A switch handle on a transformer hides under a screwed cap. This part is the folding grip: upright it lifts the handle, folded out it turns it.

Datum: the switch's axis, and the plane on which the handle rests.

- Room under the cap: 53 mm diameter, 18.5 mm high.
- Handle hub: 28 mm across, 18 mm high. A nose on one side reaches 21 mm from the axis but is only 11.65 mm high, so the folded part may lie over it.
- On the opposite side a tail, 12 mm wide, carries the pivot, a 3 mm slotted spring pin that is pressed into the tail. The pin is 24 mm long and lies crosswise, 20 mm from the axis and 14.8 mm above the plane.
- Over the hub, in a well of the cap, the spindle carries a 25 mm washer, its top 29.6 mm above the plane, and a screw that reaches 35.2 mm.
- Lifting force 12 N; up to 100 N sideways at the grip's end.
- Must take a finger, also in a glove.
- Outdoors, with the cap off during use.
- 300 a year.

The only free space under the cap is a band round the hub, so the grip is a ring that lies there when folded. Flat stainless plate, laser-cut and tumbled smooth, gives it in one piece that needs no coating.

The ring is 52 mm outside, 0.5 mm short of the cap's wall all round but for the ears' corners, which have 0.4 mm, with a 34 mm eye that clears the hub by 3 mm and takes a finger. As the ring swings up, the eye passes the spindle's washer with 1.3 mm to spare. At 6.35 mm thick it fits between the nose at 11.65 mm and the top of the room at 18.5 mm.

Beside the tail the ring ends in two ears with a 12.4 mm gap, so they swing freely but steady the grip sideways. They are 24 mm across, the length of the pin, and a 3.6 mm hole is drilled through both. The spring pin is 3.3 to 3.5 mm across when free, and only the tail holds it to 3 mm, so its ends spread in the ears; a 3.2 mm hole would be up to 0.3 mm too tight and bind on them. The 3.6 mm hole leaves 1.4 mm of plate above and below it.

Folded out, the far side of the ring reaches 66 mm from the axis, so 100 N turns the switch with 6.6 N·m.

CAD program (FreeCAD, mm):

```python
"""Tap lever. A finger ring that lies round the handle under the cap. Upright it lifts the handle; folded out it turns it, 66 from the axis.

Drawn folded. The origin is on the switch's axis at the height of the pin, 14.825 above the plane on which the handle rests."""

import math

import FreeCAD as App
import Part
from FreeCAD import Vector

HANDLE_D = 52
HANDLE_TAIL = 12
LEVER_T, LEVER_EYE, LEVER_PLAY = 6.35, 34, 0.4
LEVER_PIN_L = 24
LEVER_HOLE = 3.6  # clears the spring pin's ends, which spread to 3.5 at the most
LEVER_Y = -20

z = -LEVER_T / 2
outer_r = HANDLE_D / 2
eye_r = LEVER_EYE / 2
pin_x = LEVER_PIN_L / 2
slot_x = (HANDLE_TAIL + LEVER_PLAY) / 2
low_y = LEVER_Y - LEVER_T / 2
flat_y = LEVER_Y + LEVER_T / 2
flat_x = math.sqrt(outer_r**2 - flat_y**2)
eye_y = -math.sqrt(eye_r**2 - slot_x**2)

outer = Part.Arc(Vector(flat_x, flat_y, z), Vector(0, outer_r, z), Vector(-flat_x, flat_y, z)).toShape()
left = Part.makePolygon([
    Vector(-flat_x, flat_y, z),
    Vector(-pin_x, flat_y, z),
    Vector(-pin_x, low_y, z),
    Vector(-slot_x, low_y, z),
    Vector(-slot_x, eye_y, z),
])
eye = Part.Arc(Vector(-slot_x, eye_y, z), Vector(0, eye_r, z), Vector(slot_x, eye_y, z)).toShape()
right = Part.makePolygon([
    Vector(slot_x, eye_y, z),
    Vector(slot_x, low_y, z),
    Vector(pin_x, low_y, z),
    Vector(pin_x, flat_y, z),
    Vector(flat_x, flat_y, z),
])
profile = Part.Wire(outer.Edges + left.Edges + eye.Edges + right.Edges)
lever = Part.Face(profile).extrude(Vector(0, 0, LEVER_T))

hole = Part.makeCylinder(LEVER_HOLE / 2, LEVER_PIN_L, Vector(-pin_x, LEVER_Y, 0), Vector(1, 0, 0))

result = lever.cut(hole)
Part.show(result)
```
